An oven door of 5 kg, 365 mm wide, hangs on two hinges 293 mm apart. It swings through 133 degrees and must lift straight off for cleaning, with the pins staying behind on the cabinet.

Each hinge has two rolled steel knuckles in line, one above the other, with 1 mm between them. Both have a 5.2 mm bore, are 10.2 outside and 31.25 long. The lower one belongs to the cabinet, the upper one to the door.

Assume that one hinge takes the whole weight, 50 N, and that each sees a sideways pull of 5 x 9.81 x 188/293 = 31 N. The door should not grind knuckle on knuckle. It is used in room air, many times a day. We need 1,200 pins a year.

A small round part with steps is a lathe job from bar. Free-cutting steel 11SMnPb30 machines cleanly, and zinc plating protects it in room air.

The lower 19.5 mm is knurled to 5.24, slightly over the 5.2 bore, and pressed into the cabinet's knuckle, so it stays when the door is lifted. A 0.5 chamfer starts it.

A collar, 9.5 across and 1 thick, fills the gap between the knuckles and carries the door. Over the rolled knuckle's end face, about 40 mm², 50 N is only 1.2 MPa. The collar stays inside the 10.2 knuckle, so nothing catches.

Above it the pin is 5.0 in diameter, which turns freely in 5.2. It reaches 24 mm up from the collar's middle and ends in a 0.6 chamfer that helps the door find it. The sideways 31 N gives 1.6 MPa of shear; the size follows from the bore, not from strength.

The model, in CadQuery:

```python
"""Hinge pin."""

import cadquery as cq

KNUCKLE_BORE = 5.2
PIN_D = 5
COLLAR_T = 1
PIN_KNURL_D, PIN_KNURL_L, PIN_L, COLLAR_D = KNUCKLE_BORE + 0.04, 20, 24, 9.5

# knurled, pressed into the lower knuckle
knurl = (
    cq.Workplane("XY")
    .circle(PIN_KNURL_D / 2)
    .extrude(-PIN_KNURL_L)
    .faces("<Z")
    .edges()
    .chamfer(0.5)
)

pin = (
    cq.Workplane("XY")
    .circle(PIN_D / 2)
    .extrude(PIN_L)
    .faces(">Z")
    .edges()
    .chamfer(0.6)
)

# thrust collar
collar = cq.Workplane("XY").circle(COLLAR_D / 2).extrude(COLLAR_T / 2, both=True)

result = knurl.union(pin).union(collar)
```
